Each arm of a multicopter ends in a 60 mm tube with one motor above and one below, on a common vertical axis. Two copies of this piece, one turned over, must clamp the tube and carry both motors. From the crossing of the tube and motor axes, the tube runs 60 mm further outboard, with 5.3 mm holes in its top and bottom at 50 mm. A motor is 151 mm across, with a 30 mm locating spigot and four M6 threads on a 70 mm circle. Its three leads, with contacts up to 9 mm thick, come through its mounting face 36 mm from the axis. A rotor pulls with 0.6 kN and twists with up to 44 N m. The clamp must be reachable with the motors fitted. The need is 240 a year.

Rotor loads reverse and vibrate, so I mill the mount from solid 6061, with no welds. An 8 mm plate carries the motor, and two 12 mm walls, 100 mm apart, straddle the tube. The twist reaches the tube as 44 / 0.1 = 440 N at each wall. Between the walls the sides are open, so leads enter there and reach the motor through one of two 28 × 10 mm slots.

The upper rotor tries to lift its half off the tube. Four M5 screws hold the halves together, at about 150 N each. They sit in ears 63 mm from the tube's axis, so each is 80 mm from the motor's centre and a driver passes the 75.5 mm motor.

Ears on one side are tapped and those on the other are plain. Turned over, the same piece therefore fits itself, and one program makes both halves. A 5 mm spring pin enters the tube's hole against turning. A 1 mm gap lets the clamp close.

CAD program (CadQuery, mm):

```python
"""Motor mount. One of two like halves that clamp the arm's tip; the ears on +y are tapped."""

import cadquery as cq

ARM_D = 60
CLAMP_GAP = 1
SPRING_PIN_D = 5
MOUNT_L, MOUNT_W, MOUNT_H, MOUNT_PLATE, MOUNT_WALL = 112, 90, 51, 8, 12
EAR_Y, EAR_TIP, EAR_T = 63, 69, 16
MOTOR_PILOT, MOTOR_PCD, LEAD_SLOT = 30, 70, (28, 10, 36)  # an insulated bullet contact passes the slot
CLEARANCE = {3: 3.4, 4: 4.5, 5: 5.5, 6: 6.6, 8: 9}

MOUNT_WALL_X = (MOUNT_L - MOUNT_WALL) / 2
WALLS = [(-MOUNT_WALL_X, 0), (MOUNT_WALL_X, 0)]

inner = MOUNT_H - MOUNT_PLATE
plate = cq.Workplane("XY", origin=(0, 0, inner)).rect(MOUNT_L, MOUNT_W).extrude(MOUNT_PLATE)
base = cq.Workplane("XY", origin=(0, 0, CLAMP_GAP / 2))
walls = base.pushPoints(WALLS).rect(MOUNT_WALL, MOUNT_W).extrude(inner - CLAMP_GAP / 2)
ears = base.pushPoints(WALLS).rect(MOUNT_WALL, 2 * EAR_TIP).extrude(EAR_T)

clamp_holes = (
    cq.Workplane("XY")
    .pushPoints([(x, -EAR_Y) for x, _ in WALLS])
    .circle(CLEARANCE[5] / 2)
    .pushPoints([(x, EAR_Y) for x, _ in WALLS])
    .circle(5 / 2)
    .extrude(inner)
)
arm = cq.Workplane("YZ").circle(ARM_D / 2).extrude(MOUNT_L, both=True)
spring_pin = cq.Workplane("XY").moveTo(MOUNT_WALL_X, 0).circle(SPRING_PIN_D / 2).extrude(MOUNT_H)
motor_holes = (
    cq.Workplane("XY", origin=(0, 0, inner))
    .circle(MOTOR_PILOT / 2)
    .polarArray(MOTOR_PCD / 2, 45, 360, 4)
    .circle(CLEARANCE[6] / 2)
    .pushPoints([(0, -LEAD_SLOT[2]), (0, LEAD_SLOT[2])])
    .slot2D(*LEAD_SLOT[:2])
    .extrude(MOUNT_PLATE)
)

result = (
    plate.union(walls)
    .union(ears)
    .cut(clamp_holes)
    .cut(arm)
    .cut(spring_pin)
    .cut(motor_holes)
)
```
